On a tilting-duct drone, a short piece of wing turns with each duct, by 90° about the spar. This is its upper skin for the right-hand ducts; 48 are needed a year.

Distances are inboard from the duct's centre and fore or aft of the spar's axis. The duct's wall is about 1,000 mm in radius. The fixed wing ends at 1,385 mm. Behind the spar its edge slants from 94 mm aft at that station to 296 mm aft at 1,052 mm, and the two must not touch at any tilt. The wing is symmetrical, 132.6 mm thick at the spar, narrows aft at a slope of 0.18 a side, and has its leading edge 445 mm ahead. The fixed spar, 120 mm across, stays inside and must run clear. A web 90 mm ahead of the spar, an end rib and a strap inside the leading edge support the skin. Air pressure is 1 kPa.

The skin must look like wing at one end and flow into a round duct at the other, so it is doubly curved and has to be pressed. I use 1 mm 5052-H32, which forms well; about 0.27 m² at 1 kPa puts only some 270 N on it. The web, rib and strap give it bonded support, but only ahead of the spar.

Behind the spar the skin rests on a block of rigid foam, bonded between the upper and lower skins and to the duct's wall, from 80 mm behind the spar's axis back to the rear edge. Without it, the skin would overhang the web by 180 mm at the inboard edge, across the spar to the seam. A strip of it at 1 kPa would bear 16.2 N·mm per mm of width, which is 270 MPa in 0.6 mm sheet that yields at about 190 MPa. In 1 mm sheet that is only 97 MPa, but the edge would still sag 22 mm if it could, so it would come down on the fixed spar and rub as the duct tilts. With the foam, the skin spans 170 mm over the spar. There 0.6 mm sheet would sag 8.6 mm, with 4.6 mm to the spar; 1 mm sheet sags 1.9 mm at most, within its 4.2 mm.

The neighbours have to follow. The web, rib and strap are drawn for a 0.6 mm skin, so I ask their designers to set their outer edges 0.4 mm further in. The lower skin has the same span to bear and shares the strap, so I ask its designer for 1 mm too. The left-hand ducts use the same web, rib and strap, and their skins bear the same span, so I ask for 1 mm there as well. The foam is a piece of its own, which this program doesn't draw; I ask the lower skin's designer to add it on both hands and have it bonded in before the upper skin closes the stub.

The skin is the half above the leading edge's plane, so it lifts out of a simple form. At the duct it flares with a 55 mm fillet and is trimmed where it almost touches the wall. With no air load, its inside stays 4.2 mm clear over the spar at every angle, because the spar is round about the tilt axis. The inboard edge stops at 1,381 mm, 4 mm short of the fixed wing. The rear edge follows the slanting seam, 3.4 to 5.5 mm ahead of it, so the stub's tail doesn't swing into the wing.

The part in FreeCAD (millimetres):

```python
"""Stub upper right."""

import math
import FreeCAD as App
import Part
from FreeCAD import Vector

SKIN = 1  # it spans the fixed spar, from the web to the foam behind
BOND = 0.1
TRAILING, EDGE_R, WING_SLOPE = -345, 5, 0.18
STUB_LEADING = ((50, 412), (200, 428), (390, 445), (460, 445))
STUB_FILLET = 55
FILLET_END = 62
TILT_SEAM, TILT_GAP, SLIVER_END = 1385, 4, 1052  # inboard of the duct's centre
SEAM_SLANT = (-94, -296)
CROWN = 962
DUCT_TOP = 250
DUCT_BELLY = 2270
DUCT_OUTSIDE = ((28, -65), (130, -25), (DUCT_BELLY, -12.5))  # from the crown to the belly: (radius, degrees to the left)


def sin(degrees):
    return math.sin(math.radians(degrees))


def cos(degrees):
    return math.cos(math.radians(degrees))


def bezier(poles, t):
    while len(poles) > 1:
        poles = [a + (b - a) * t for a, b in zip(poles, poles[1:])]
    return poles[0]


def spline(points, parameters):
    curve = Part.BSplineCurve()
    curve.interpolate(Points=points, Parameters=[float(t) for t in parameters])
    return curve.toShape()


def duct_radius(z):
    """The duct's outer radius at a height."""
    at, heading = Vector(CROWN, DUCT_TOP, 0), 0
    for radius, turn in DUCT_OUTSIDE:
        centre = at - Vector(-sin(heading), cos(heading), 0) * radius
        heading += turn
        at = centre + Vector(-sin(heading), cos(heading), 0) * radius
    return centre.x + math.sqrt(DUCT_BELLY ** 2 - (z - centre.y) ** 2)


def wing_half(y):
    """Half the wing's thickness behind the spar."""
    return EDGE_R * math.hypot(1, WING_SLOPE) + (y - TRAILING - EDGE_R) * WING_SLOPE


def wing_section(leading, grow, x_of):
    """The aerofoil, grown outward by grow; x_of(y, z) bends it to the wall that the wing leaves."""
    crest, high, lean = 0.45 * (leading - 260), wing_half(0), math.degrees(math.atan(WING_SLOPE))
    top, heel = high + WING_SLOPE * crest / 2, Vector(TRAILING + EDGE_R, 0, 0)
    saddle = [Vector(0, high, 0), Vector(crest / 2, top, 0), Vector(crest, top, 0)]
    nose = [Vector(crest, top, 0), Vector(crest + 0.55 * (leading - crest), top, 0), Vector(leading, 0.55 * top, 0), Vector(leading, 0, 0)]

    def out(poles, t):
        along = bezier(poles, t + 1e-5) - bezier(poles, t - 1e-5)
        length = math.hypot(along.x, along.y)
        return Vector(-along.y / length, along.x / length, 0)

    def under(points):
        return [Vector(p.x, -p.y, 0) for p in points[::-1]]

    stations = [(saddle, k / 3) for k in range(3)] + [(nose, k / 15) for k in range(16)]
    front = [bezier(poles, t) + out(poles, t) * grow for poles, t in stations]
    edge = [heel + Vector(-cos(a), sin(a), 0) * (EDGE_R + grow) for a in (0, 25, 50, 90 - lean)]
    flat = [edge[-1] + (front[0] - edge[-1]) * (k / 4) for k in range(5)]
    runs = (front + under(front)[1:], under(flat), under(edge) + edge[1:], flat)
    return Part.Wire([spline([Vector(x_of(p.x, p.y), p.x, p.y) for p in run], range(len(run))) for run in runs])


def loft(sections, ruled=False):
    return Part.makeLoft(sections, False, ruled, False, 8).Faces


def wing_body(wall_at, way, rows, radius, wall):
    """A wing that leaves a wall with a fillet. wall_at(y, z) is the wall's x, way the direction of the span."""
    root, start = wall_at(0, 0), radius * sin(FILLET_END)

    def follow(d, share):
        return lambda y, z: share * wall_at(y, z) + (1 - share) * root + way * d

    fillet = [wing_section(rows[0][1], radius - (radius + wall) * cos(a), follow(start - (radius + wall) * sin(a), 1)) for a in (72, 58, 44, 30, 15, 0)]
    span = [fillet[-1]] + [wing_section(leading, -wall, follow(d, 0)) for d, leading in rows[1:]]
    buried = wing_section(rows[0][1], radius - (radius + wall) * cos(72), follow(-180, 0))
    sides = loft([buried, fillet[0]], True) + loft(fillet) + loft(span[:-1]) + loft(span[-2:], True)
    skin = Part.makeCompound([Part.Face(buried)] + sides + [Part.Face(span[-1])])
    skin.sewShape()
    solid = Part.Solid(skin.Shells[0])
    if not solid.isValid():
        solid.fix(1e-7, 1e-7, 1e-7)
    return solid


def stub(wall=0.0):
    """The piece of wing that tilts with the right duct, about the duct's centre."""
    return wing_body(lambda y, z: -math.sqrt(duct_radius(z) ** 2 - y * y), -1, STUB_LEADING, STUB_FILLET, wall)


def fillet_edge(leading, radius, gap):
    """The prism along the span that trims a wing's skin where it comes within gap of the wall."""
    lean = math.degrees(math.asin((radius * sin(FILLET_END) - gap) / (radius + SKIN)))
    section = wing_section(leading[0][1], radius - (radius + SKIN) * cos(lean), lambda y, z: -2500)
    return Part.Face(section).extrude(Vector(5000, 0, 0))


def seam_plan(gap, z):
    """What lies behind the tilt seam's slanting part, seen from above about the right duct's centre."""
    near, far = (y + gap for y in SEAM_SLANT)
    points = [(-TILT_SEAM - 20, near), (-TILT_SEAM, near), (-SLIVER_END + gap, far), (-SLIVER_END + gap, -500), (-TILT_SEAM - 20, -500)]
    return Part.Face(Part.makePolygon([Vector(x, y, z) for x, y in points + points[:1]]))


def stub_skin(z0, z1):
    x0 = -TILT_SEAM + TILT_GAP
    part = Part.makeBox(-850 - x0, 1300, z1 - z0, Vector(x0, -600, z0))
    part = part.cut(seam_plan(TILT_GAP, -300).extrude(Vector(0, 0, 600)))
    part = part.common(stub())
    part = part.cut(stub(SKIN))
    return part.common(fillet_edge(STUB_LEADING, STUB_FILLET, BOND))


result = stub_skin(0, 200)
Part.show(result)
```
